A cable chain brings air tubes and leads to a moving carriage. We need the piece that joins the chain's last link to the carriage plate.

Origin: the top of the plate's rear edge, x along the travel, y rearward, z up. The plate is 10 mm thick and has M4 threads at (−10, −10) and (3, −10). The chain's end link is 38 mm wide, centred on y 23.5, and its base lies at z −4. Two M3 screws come down through it at (0, 16.5) and (0, 30.5).

The carriage moves at up to 100 mm/s, and the chain with its tubes loads the joint with about 5 N. It should not be able to swing round on its screws. One per machine, ten a year.

The chain's base lies 4 mm below the top of the plate, so the piece is a step: a tab on the plate, a short drop behind its edge, and a shelf under the chain.

The drop bears against the plate's rear edge. That squares the bracket and stops it from turning, so two M4 screws are enough. The tab is 5 mm thick and reaches 20 mm onto the plate. The shelf is 6 mm thick, which gives the M3 threads two diameters of length, and it ends level with the chain's far side at y 42.5.

The narrowest place is the 4 mm drop, 25 mm wide. With 5 N about 20 mm out it sees 100 / 67 = 1.5 MPa, so strength plays no part.

Bent sheet would need a tight double bend for a 4 mm step. I mill it from 6061 instead, one step from each side, then tumble and anodise it.

CAD program (CadQuery, mm):

```python
"""Chain bracket."""

import cadquery as cq

CLEARANCE = {3: 3.4, 4: 4.5, 5: 5.5, 6: 6.6}
DECK = 118
SLIDE_Y = 137
WING_TOP = 71
WING_OUT = 53.5
PLATE_T = 10
PLATE_TOP = DECK + WING_TOP + PLATE_T
CHAIN_Y = 214
CHAIN_W = 38
CHAIN_H = 20
CHAIN_END_Z = 205
CHAIN_SCREWS = [(15, -7), (15, 7)]
BRACKET_XS, BRACKET_LAP, BRACKET_T = (-16, 9), 20, 5
BRACKET_SCREWS = [(-10, -10), (3, -10)]

BRACKET_SHELF = CHAIN_END_Z - CHAIN_H / 2 - PLATE_TOP
BRACKET_REACH = CHAIN_Y - SLIDE_Y - WING_OUT

bracket = (
    cq.Workplane("YZ", origin=(BRACKET_XS[0], 0, 0))
    .polyline([
        (-BRACKET_LAP, 0),
        (0, 0),
        (0, BRACKET_SHELF - 6),
        (BRACKET_REACH + CHAIN_W / 2, BRACKET_SHELF - 6),
        (BRACKET_REACH + CHAIN_W / 2, BRACKET_SHELF),
        (4, BRACKET_SHELF),
        (4, BRACKET_T),
        (-BRACKET_LAP, BRACKET_T),
    ])
    .close()
    .extrude(BRACKET_XS[1] - BRACKET_XS[0])
    .copyWorkplane(cq.Workplane("XY", origin=(0, 0, BRACKET_T)))
    .pushPoints(BRACKET_SCREWS)
    .hole(CLEARANCE[4])
    .copyWorkplane(cq.Workplane("XY", origin=(0, 0, BRACKET_SHELF)))
    .pushPoints([(0, BRACKET_REACH + y) for _, y in CHAIN_SCREWS])
    .hole(3)  # M3
)

result = bracket
```
